- Braces the end stop of a greenhouse cart's ground track. The stop is a 4 mm steel L, 80 mm wide; two braces keep its upright from folding back.
- Datum: the inside corner of the L. The upright rises 201 mm from it and the foot runs back 186 mm. The bend has a 4 mm inside radius.
- A buffer pushes the upright backward with 12 kN, 160 mm above the datum, on the centreline.
- Its M12 flange nut, 26 mm across, sits behind the upright. Two M12 anchors stand in the foot, also on the centreline. Both need a spanner.
- Each brace stands 18 mm off the centreline.
- Outdoor-grade damp, soil and water.
- 2,400 a year.

The upright is a short cantilever, so the brace is a triangle in the plane of the push, welded along both its straight edges. It is laser cut from 2.5 mm S235, flat, with no bend.

It runs 181 mm along the foot and 196 mm up the upright, nearly the full length of each. Both tips are left 10 mm wide, so that they don't end in a point.

The stress is worst about halfway up. At 110 mm the pair is 89 mm deep and sees 12,000 x 50 = 600,000 N mm. Divided by 2 x 2.5 x 89² / 6, that is 91 MPa across the section, or some 167 MPa along the sloping edge. This ignores the help of the upright and stays below 235 MPa.

The square corner is cut back by 5 mm on each side, because the L's 4 mm bend radius would otherwise hold the brace off both faces.

The model, in CadQuery:

```python
"""Stop cheek. Two of them brace an end stop's face against its foot. The corner is cut back for the bend."""

import cadquery as cq

STOP_L = 190
STOP_H = 205
CHEEK_T = 2.5
CHEEK_TIP = 10
CHEEK_IN = 5
PLATE_T = 4

length, height = (size - PLATE_T - CHEEK_IN for size in (STOP_L, STOP_H))
cheek = (
    cq.Workplane("XY")
    .polyline([(CHEEK_IN, 0), (length, 0), (length, CHEEK_TIP), (CHEEK_TIP, height), (0, height), (0, CHEEK_IN)])
    .close()
    .extrude(CHEEK_T)
)

result = cheek
```
